When a refrigeration circuit starts warm, surplus gas is parked in a tank at up to 22 bar. It must bleed back slowly into the suction pipe, which runs at 1 to 2 bar. One connection per tester, 120 a year.

Datum: the suction pipe's centre line, at the height of both holes.

- Suction pipe: upright, 10 mm outside, 1 mm wall, with a 1.7 mm hole facing right.
- Tank: wall 2.5 mm thick, its outer face 28 mm rearward and 5.2 mm left of the datum, with a 1.7 mm hole also facing right.
- At least 20 mm is free to the right of the pipe. The condenser's shroud, fitted later, comes within 15 mm to the right of the datum, from 14 mm rearward on.
- Permanent, leak-tight joints; must bear 78 bar.
- Molten joint metal must not block the passage.

The flow has to be throttled, so the connection can be its own restrictor. Copper capillary of 1.6 mm outside and 0.5 mm bore has 1/256 of the suction pipe's area, and the gas seeps back instead of rushing. The time to empty the tank is to be tested.

Both holes face the same way. A flat U joins them, about 58 mm long, with two bends of 3.2 mm radius. Its back stands 10 mm from the suction pipe's centre, so a 4 mm gap remains for the torch and the braze.

The ends reach well past the joints: 5.5 mm beyond the tank's inner wall, and to the middle of the suction pipe, 4 mm past its wall. Braze that creeps through the 0.05 mm gap can't reach the open ends.

The model, in build123d:

```python
"""Tank capillary, in the cabinet's coordinates: x rearward, y left, z up; the brief's datum is at (507, 99.8, 157.5)."""

from build123d import *

Z = Vector(0, 0, 1)
BRAZE = 0.1  # a socket over its pipe


def at(point, axis=Z, x_dir=None):
    return Plane(point, x_dir=x_dir, z_dir=axis).location


FOOT_H = 15
BASE_T = 2.5
THIN = 1.2
FLOOR = FOOT_H + BASE_T
SOCKET = 8
CAPILLARY = (1.6, 0.5)
BOX_Y = (72, 208)
PLATES = (76, 206, 30)
STUB = 15
SPACER = 30
PORT_Y = BOX_Y[1] - THIN - SPACER - PLATES[2] - STUB
PIPE_Y = PORT_Y - 32
TANK = (90, 85)
TANK_PORT = 130
TANK_AT = (535, 150)
FOOT_T = 10
SUCTION_X = 507


def pierce(points, axis, d, reach=6):
    with Locations(*[at(p, axis) for p in points]):
        Cylinder(d / 2, 2 * reach, mode=Mode.SUBTRACT)


def tube(path, size, tapping=()):
    """tapping: (point of the centre line, way out, tube) of each hole for a thin branch."""
    with BuildPart() as swept:
        with BuildSketch(Plane(path @ 0, z_dir=path % 0)):
            Circle(size[0] / 2)
            if size[1]:
                Circle(size[1] / 2, mode=Mode.SUBTRACT)
        sweep(path=path)
        for point, out, (d, _) in tapping:
            pierce([Vector(point) + out * size[0] / 2], out, d + BRAZE, 2)
    part = swept.part
    part.centre_line, part.stock, part.tapping = path, size, tapping
    return part


def pipe(size, *corners, radius=None, tapping=()):
    with BuildLine() as line:
        FilletPolyline(corners, radius=radius or 2 * size[0])
    return tube(line.wire(), size, tapping)


def jumper(size, y, start, *via, end, **more):
    """A pipe between two sockets that open toward -y; its middle lies in the plane y."""
    start, end = Vector(start), Vector(end)
    return pipe(size, start, *[(x, y, z) for x, z in [(start.X, start.Z), *via, (end.X, end.Z)]], end, **more)


TANK_FOOT = Vector(*TANK_AT, FLOOR + FOOT_T)
TANK_TAP = Vector(SUCTION_X, PIPE_Y, TANK_FOOT.Z + TANK_PORT)

result = jumper(CAPILLARY, PIPE_Y - 10, (TANK_AT[0], TANK_AT[1] - TANK[0] / 2 + SOCKET, TANK_TAP.Z), end=TANK_TAP)
```
